Servo drives and a control board sit in a steel box inside a wet shaft robot. This part seals the box's front lid, which is opened for service.

- Sealing face: a flat frame, 188 mm wide and 368 mm high, with a rim 14 mm wide all round.
- The box's roof and floor stick out past the frame at its upper and lower edges.
- Ten screw bosses, 7 mm across and closed behind, stand in the middle of the rim: at ±87 mm across and ±59 and ±177 mm up from the centre, plus one in the middle of the top and bottom rims.
- The lid comes to rest on the bosses, 2 mm in front of the frame.
- IP66, with cement water. Ten a year, plus spares.

The bosses fix the closed gap at 2 mm, so the seal's thickness sets its squeeze. I take 3 mm closed-cell EPDM foam: it is pressed by a third, and the lid can't crush it further however hard the screws are tightened. Closed cells don't soak up water.

It is one closed ring, cut by laser from sheet, with no joint to leak and no tool to make. It covers the 14 mm rim, less half a millimetre at top and bottom. The ten holes are 7.2 mm, just over the bosses, which leaves at least 2.9 mm of foam on each side of every hole. Because the bosses are closed behind, water in a screw's thread gets no further.

The height is 367 mm, 1 mm less than the frame, so the foam drops in between the projecting roof and floor without buckling. The bosses only locate it: they stand 2 mm out of the frame and its holes are loose on them, so with the lid off it could drop forward or come away with the lid. The foam is therefore ordered with adhesive on one face, and stuck to the clean, dry frame.

The model, in CadQuery:

```python
"""Box gasket."""

import cadquery as cq

BOX_W = 188
BOX_H = 368
BOX_RIM = 14
GASKET_T = 3
LID_BOSS = (4, 7, 12)
LID_SCREWS = [(x * (BOX_W - BOX_RIM) / 2, y * (BOX_H - BOX_RIM) / 2) for x in (-1, 0, 1) for y in (-1, -1 / 3, 1 / 3, 1) if x or abs(y) == 1]

opening = (
    cq.Workplane("XY")
    .rect(BOX_W - 2 * BOX_RIM, BOX_H - 2 * BOX_RIM)
    .extrude(GASKET_T)
    .edges("|Z")
    .fillet(3)
)

result = (
    cq.Workplane("XY")
    .rect(BOX_W, BOX_H - 1)
    .extrude(GASKET_T)
    .cut(opening)
    .faces(">Z")
    .workplane(origin=(0, 0, GASKET_T))
    .pushPoints(LID_SCREWS)
    .hole(LID_BOSS[1] + 0.2)
)
```
